Our humanoid needs a face: one smooth, glossy cover from chin over crown to nape, without visible screws. People will photograph it from close up and pat it. Datum is the centre of the head's camera; I give millimetres back and up from there.

The camera is 90 wide, 25 high and 25 deep. It looks forward through a row of 9 mm lenses, 69 across in all. A jaw frame carries camera and cover. Seen from the side, your edge meets it along a line from (14, −122) to (30, −22), (88, 2) and (172, 2), well rounded at the bends. Three 2.9 mm tapping screws come through the frame: two from below at 123 back, ±37 sideways, heads at −1; one forward from behind the chin at (21.5, −96). The neck's socket, 36 across, reaches up to (90, 11). Keep to an adult's size: 160 wide, 210 deep, crown at most 110 up. 50 a year.

At 50 a year a freely curved shell this size is printed in PA12, then painted for the gloss. The shell is 142 mm wide with its crown 98 mm above the camera. Its wall is 1.5 mm, which the double curvature makes stiff enough for a pat.

No screw shows, because all three come through the frame, from below and from behind the chin. The cover has a pillar for each, with a 2.3 mm hole for the thread to cut into. One is behind the chin and two are at the nape, so the long edge is held at both ends.

The camera looks through a slot 84 wide and 13 high, with room round the lens row. A collar runs inward from the slot and stops 1 mm short of the camera. It keeps stray light from inside the head off the lenses, and the gap keeps knocks off the camera.

Below the slot the face is scooped in up to a ridge, and the slot itself lies in a hollow under the brow. The wall follows these inside, so no thin spots arise.

The part in FreeCAD (millimetres):

```python
"""Face cover. One smooth visor from the chin over the crown to the nape.

x runs backward and z up. The centre of the head's camera, the brief's datum, lies at x = -22, y = 0, z = 1582.
"""

import FreeCAD as App
import Part
from FreeCAD import Vector
import math

CAMERA = (25, 90, 25)
FACE_CAMERA = (-22, 1582)
WALL = 1.5
HEAD_ROWS = ((1467, -21, -11, 5, 2), (1473, -35, 8, 21, 2), (1492, -48, 54, 43, 2.1), (1522, -55, 102, 59, 2.2), (1550, -58, 121, 66, 2.2),
             (1580, -57, 128, 70, 2.2), (1612, -53, 130, 71, 2.2), (1645, -38, 118, 62, 2.1), (1666, -15, 94, 44, 2), (1677, 12, 65, 22, 2),
             (1680, 33, 45, 5, 2))
JAW_SEAM = [(-8, 1460), (8, 1560, 62), (66, 1584, 70), (150, 1584)]
EYE_SLOT = (84, 13)
FACE_DENT = [(-80, 1530), (-42, 1553, 14), (-35, 1569, 3), (-51, 1569, 1.8), (-51, 1573, 1.8), (-42, 1574, 1), (-49, 1599, 12), (-80, 1622)]  # the scoop, a ridge, and the hollow under the brow
VISOR_SCREWS, CHIN_SCREW = [(101, -37), (101, 37)], (0, 1486)  # from under the nape and from behind the chin
VISOR_SEAT, CHIN_SEAT = JAW_SEAM[-1][1] - 3, -0.5  # of these screws' heads
TOP_VIEW = App.Placement()
SIDE_VIEW = App.Placement(Vector(), App.Rotation(Vector(1, 0, 0), 90))  # x and z; its normal points to -y, the head's left
FRONT_VIEW = App.Placement(Vector(), App.Rotation(Vector(1, 1, 1), 120))  # y and z; its normal points to +x


def closed(corners):
    """The face within corners that are points, or arcs as three points, joined by lines."""
    edges = []
    for a, b in zip(corners, corners[1:] + corners[:1]):
        if len(a) == 3:
            edges.append(Part.Arc(*a).toShape())
        if (a[-1] - b[0]).Length > 1e-6:
            edges.append(Part.LineSegment(a[-1], b[0]).toShape())
    return Part.Face(Part.Wire(edges))


def outline(points):
    """A polygon; a third number is that corner's own radius."""
    corners = []
    for before, p, after in zip(points[-1:] + points[:-1], points, points[1:] + points[:1]):
        at, r = Vector(p[0], p[1], 0), p[2] if len(p) > 2 else 0
        a = (Vector(before[0], before[1], 0) - at).normalize()
        b = (Vector(after[0], after[1], 0) - at).normalize()
        half = math.acos(a.dot(b)) / 2
        reach = r / math.tan(half)
        corners.append([at + a * reach, at + (a + b).normalize() * (r / math.sin(half) - r), at + b * reach] if r else [at])
    return closed(corners)


def slot(a, b, width):
    a, b = Vector(a[0], a[1], 0), Vector(b[0], b[1], 0)
    along = (b - a).normalize() * (width / 2)
    across = Vector(-along.y, along.x, 0)
    return closed([[b - across, b + along, b + across], [a + across, a - along, a - across]])


def slab(face, start, end, plane=TOP_VIEW):
    """Extrudes a face between two heights over a plane."""
    solid = face.translated(Vector(0, 0, start)).extrude(Vector(0, 0, end - start))
    return solid.transformed(plane.toMatrix())


def holes(points, d, start, end, plane=TOP_VIEW):
    return [Part.makeCylinder(d / 2, end - start, Vector(u, v, start)).transformed(plane.toMatrix()) for u, v in points]


def smooth(rows, count):
    """Rows at even steps, on curves that pass through the given ones and never overshoot them."""
    steps = [math.hypot(b[0] - a[0], max(abs(v - u) for u, v in zip(a[1:4], b[1:4]))) for a, b in zip(rows, rows[1:])]
    rates = [[(v - u) / h for u, v in zip(a, b)] for a, b, h in zip(rows, rows[1:], steps)]
    slopes = [rates[0], *([2 * p * q / (p + q) if p * q > 0 else 0 for p, q in zip(a, b)] for a, b in zip(rates, rates[1:])), rates[-1]]
    out = []
    for i in range(count):
        s, k = i * sum(steps) / (count - 1), 0
        while k < len(steps) - 1 and s > steps[k]:
            s, k = s - steps[k], k + 1
        t, h = s / steps[k], steps[k]
        out.append([(1 + 2 * t) * (1 - t) ** 2 * a + t * (1 - t) ** 2 * h * p + t * t * (3 - 2 * t) * b + t * t * (t - 1) * h * q
                    for a, b, p, q in zip(rows[k], rows[k + 1], slopes[k], slopes[k + 1])])
    return out


def row_at(fine, z):
    a, b = next(((a, b) for a, b in zip(fine, fine[1:]) if z <= b[0]), fine[-2:])
    f = min(max((z - a[0]) / (b[0] - a[0]), 0), 1)
    return [z, *(u + (v - u) * f for u, v in zip(a[1:], b[1:]))]


def hoop(z, front, back, half, fullness):
    """One row as a closed curve that starts at the back."""
    points = []
    for k in range(24):
        c, s = math.cos(k * math.tau / 24), math.sin(k * math.tau / 24)
        r = (abs(c) ** fullness + abs(s) ** fullness) ** (-1 / fullness)
        points.append(Vector((front + back) / 2 + (back - front) / 2 * r * c, half * r * s, z))
    curve = Part.BSplineCurve()
    curve.interpolate(Points=points, PeriodicFlag=True, Parameters=[float(k) for k in range(25)])
    return Part.Wire([curve.toShape()])


def sculpted(rows, wall=0):
    """The solid through the rows; with a wall, the room within it."""
    fine, sections = smooth(rows, 400), smooth(rows, 30)
    if wall:
        low, high, end = rows[0][0], rows[-1][0], wall + 0.3
        ball = [(wall * math.sin(k * math.pi / 48), wall * math.cos(k * math.pi / 48)) for k in range(-24, 25)]
        heights, sections = [low + end + (r[0] - low) * (1 - 2 * end / (high - low)) for r in sections], []
        for z in heights:
            near = [(row_at(fine, z + up), reach) for up, reach in ball]
            sections.append([z, *(side * min(side * r[i] - reach for r, reach in near) for i, side in ((1, -1), (2, 1), (3, 1))), row_at(fine, z)[4]])
    return Part.makeLoft([hoop(*r) for r in sections], True, False, False, 8)


def over_line(line):
    """From the side: all that lies ahead of and above one of the jaw frame's edges."""
    return outline([*line, (150, 1700), (-100, 1700), (-100, 1460)])


def eye_slot(wall=0):
    (wide, high), z = EYE_SLOT, FACE_CAMERA[1]
    return slot(((high - wide) / 2, z), ((wide - high) / 2, z), high + 2 * wall)


def head_room():
    """The inside of the head, less the three pillars that the visor is screwed to the jaw frame by."""
    room = sculpted(HEAD_ROWS, WALL)
    for x, y in VISOR_SCREWS:
        room = room.cut(slab(slot((x, y), (x + 14, 1.4 * y), 10), 1500, JAW_SEAM[-1][1] + 12))
    return room.cut(slab(slot(CHIN_SCREW, (0, 1460), 10), -17, 20, FRONT_VIEW))


lens = FACE_CAMERA[0] - CAMERA[0] / 2
dent = outline(FACE_DENT)

room = head_room()
room = room.cut(slab(dent.makeOffset2D(WALL), -70, 70, SIDE_VIEW))
room = room.cut(slab(eye_slot(WALL), -80, lens - 1, FRONT_VIEW))  # a shade round the camera's lenses

visor = sculpted(HEAD_ROWS)
visor = visor.common(slab(over_line(JAW_SEAM), -100, 100, SIDE_VIEW))
visor = visor.cut(slab(dent, -70, 70, SIDE_VIEW))
visor = visor.cut(room)
visor = visor.cut(slab(eye_slot(), -80, lens, FRONT_VIEW))
visor = visor.cut(holes(VISOR_SCREWS, 2.3, VISOR_SEAT, VISOR_SEAT + 16))
visor = visor.cut(holes([CHIN_SCREW], 2.3, CHIN_SEAT - 17, CHIN_SEAT, FRONT_VIEW))

result = visor.removeSplitter()
Part.show(result)
```
